Four of these carry a drone's payload rails below its belly. Datum: the belly flange's underside, z up, y away from the belly's side wall, x = 0 in the part's middle.

- Above: two M3 screws from below at x = ±10, y = 18, into nuts over the flange.
- Below: a rail hanger, 7 mm thick, lies against a vertical face at y = 6. Two M4 screws hold it at x = ±10, z = -35.4; they enter from the hanger's side, and their heads end at y = 15.2.
- The belly's wall is at y = -1.9, in a recess 37.8 mm wide.
- The payload mount must come off whole, with the hangers still on.
- Load: 50 N downward through the hanger.
- Rain, -20 to 45 °C. We need 480 a year.

An angle does this job: a foot under the flange and an upright for the hanger. It is milled in one piece from 6061, so it adds no joint of its own to the payload's path.

The upright is 6 mm thick, filling the space from y = 0 to the hanger's face and giving the M4 holes 6 mm of thread. That leaves 1.9 mm to the belly's wall. It is 30 mm wide and 41 mm high, with 3.6 mm of metal below the threads.

The foot reaches out to y = 23. Its screws at y = 18 lie beyond the hanger, so a key reaches them from below and the mount comes off with its hangers. The foot is 4 mm thick: 50 N over the 12 mm from upright to screws bends a 30 x 4 mm section to 7.5 MPa. An 18 x 18 mm window lightens the upright.

The part in CadQuery (millimetres):

```python
"""Rail post."""

import cadquery as cq

CLEAR = {2.5: 2.8, 3: 3.2, 4: 4.2}
HUB_Z = 507  # middle of the hub over the floor
HUB_GAP = 50
PLATE = 1.5
FLOOR_Z = HUB_Z - HUB_GAP / 2  # upper face of the bottom plate
BELLY_Z = FLOOR_Z - PLATE
BELLY_T = 2.1  # what forming leaves of a 0.100 in sheet
POST_W = 30
POST_T = 6
POST_H = 41
POST_FOOT = 23
POST_FOOT_T = 4
POST_SCREWS, POST_SCREW_Y = 20, 18  # a key passes the rails and hangers, so the mount comes off whole
HANGER_Z = 443
HANGER_SCREWS = 20
SIGNS = (1, -1)

POST_HOLE_Z = HANGER_Z - (BELLY_Z - BELLY_T)

window = (
    cq.Workplane("XZ", origin=(0, 0, -POST_H / 2 + 2))
    .rect(POST_W - 12, 18)
    .extrude(-POST_T)
    .edges("|Y")
    .fillet(3.2)
)
hanger_holes = (
    cq.Workplane("XZ")
    .pushPoints([(s * HANGER_SCREWS / 2, POST_HOLE_Z) for s in SIGNS])
    .circle(4 / 2)
    .extrude(-POST_T)
)
foot_holes = (
    cq.Workplane("XY")
    .pushPoints([(s * POST_SCREWS / 2, POST_SCREW_Y) for s in SIGNS])
    .circle(CLEAR[3] / 2)
    .extrude(-POST_FOOT_T)
)

post = (
    cq.Workplane("YZ")
    .polyline([(0, 0), (0, -POST_H), (POST_T, -POST_H), (POST_T, -POST_FOOT_T), (POST_FOOT, -POST_FOOT_T), (POST_FOOT, 0)])
    .close()
    .extrude(POST_W / 2, both=True)
    .cut(window)
    .cut(hanger_holes)
    .cut(foot_holes)
)

result = post
```
